A robot's forearm tube slides over the short spigot of its wrist housing, but 12.5 mm of overlap is too little to hold it, and no screws may show on the finished arm. Measured from the spigot's shoulder, the housing has a 66 mm socket from 2 to 12.5 mm inside a spigot that is 72 mm across at its shoulder and relieved to 71.4 mm from 4 mm on, with eight countersunk M3 holes, every 45° at 7.8 mm, and a 3 mm dowel hole at 12° on a 59 mm circle in its floor; the tube is bored 72.16 mm from 0 to 40 mm and has a 3 mm cross hole at 25.5 mm and 180°. Extend the hold for 110 N m of bending or twist when the tool is knocked, sealed against dust, and let a cable harness through the middle. Volume: 500 a year.

The spigot's own screw holes will vanish under the tube, so I use them to fix an extension and then bond the tube over both. The sleeve is turned from 6061 tube, the cheapest route to a round part with two steps.

Its plug, 65.97 mm across, fills the socket. The bore there is 52 mm, which leaves 7 mm of wall, all of it thread for the M3 screws. The screws are 8 mm long: they have 5.5 mm in the thread and end 1.5 mm short of the bore, where 10 mm ones would stand 0.5 mm into it and could chafe the harness. A dowel in its end clocks it.

Outside the socket it grows to 72 mm, the spigot's size at its shoulder, and runs on for 25 mm. That leaves 0.08 mm all round for epoxy, which also seals. At a cautious 2 MPa the lap holds π × 72 × 25 × 2 × 0.036 = 407 N m of twist and about half as much bending, against 110. From the sleeve the load goes on through the eight M3 screws. Their friction holds only about 50 N m of twist; beyond that they work in shear, where 110 N m of bending puts 110 / (4 × 0.033) = 830 N on the hardest loaded, and an M3 of class 8.8 shears at about 2400 N.

Beyond the threads the bore opens to 62 mm, which saves weight and gives the harness room. A cross hole takes the pin that clocks the tube while the epoxy sets.

The model, in CadQuery:

```python
"""Forearm sleeve."""

import math
import cadquery as cq

SLIP = 0.03
LEAD_IN = 0.5
PRESS = 0.02
SOCKET_Z = 2
LINK_DOWEL = 12

# The sizes of the wrist joint that the sleeve uses. The sleeve's own z runs from the spigot's shoulder into the forearm
SPIGOT_D = 72
SOCKET_D = 66
RADIAL_Z = 7.8
RADIAL_ANGLES = range(0, 360, 45)
M = 3
PIN_R = 29.5
PIN_L = 8
GEAR_Z = 13

ELBOW_LAP = 25
ELBOW_BORE = 62
SLEEVE_H = 38
SLEEVE_BORE = 52


def sleeve_body():
    """Carries the forearm tube on the wrist housing"""
    plug, r, bore, step = (SOCKET_D - SLIP) / 2, SPIGOT_D / 2, SLEEVE_BORE / 2, GEAR_Z
    elbow, seat = ELBOW_BORE / 2, step + 5
    outline = [
        (bore, SOCKET_Z + LEAD_IN), (bore + LEAD_IN, SOCKET_Z),
        (plug - LEAD_IN, SOCKET_Z), (plug, SOCKET_Z + LEAD_IN),
        (plug, step),
        (r - LEAD_IN, step), (r, step + LEAD_IN),
        (r, SLEEVE_H - 1), (r - 1, SLEEVE_H),
        (elbow + 1, SLEEVE_H), (elbow, SLEEVE_H - 1),
        (elbow, seat),
        (bore + 2, seat), (bore, seat - 2),
    ]
    return cq.Workplane("XZ").polyline(outline).close().revolve(360, (0, 0, 0), (0, 1, 0))


def dowel_hole():
    """Reamed hole with the run-out and point of its drill"""
    d, depth = M - PRESS, PIN_L - M
    drill_d, drill_depth = M - 0.2, depth + 1
    a = math.radians(LINK_DOWEL)
    return (
        cq.Workplane("XZ", origin=(PIN_R * math.cos(a), PIN_R * math.sin(a), SOCKET_Z))
        .polyline([
            (0, 0), (d / 2, 0), (d / 2, depth), (drill_d / 2, depth),
            (drill_d / 2, drill_depth), (0, drill_depth + 0.3 * drill_d),
        ])
        .close()
        .revolve(360, (0, 0, 0), (0, 1, 0))
    )


sleeve = sleeve_body().cut(dowel_hole())

# Threads, right through the sleeve's wall
thread = cq.Workplane("YZ", origin=(0, 0, RADIAL_Z)).circle(M / 2).extrude(SPIGOT_D / 2)
for angle in RADIAL_ANGLES:
    sleeve = sleeve.cut(thread.rotate((0, 0, 0), (0, 0, 1), angle))

# The pin that clocks the tube's bonded end
forearm_pin = (
    cq.Workplane("YZ", origin=(0, 0, SLEEVE_H - ELBOW_LAP / 2))
    .circle((3 - PRESS) / 2)
    .extrude(-SPIGOT_D / 2)
)
sleeve = sleeve.cut(forearm_pin)

result = sleeve
```
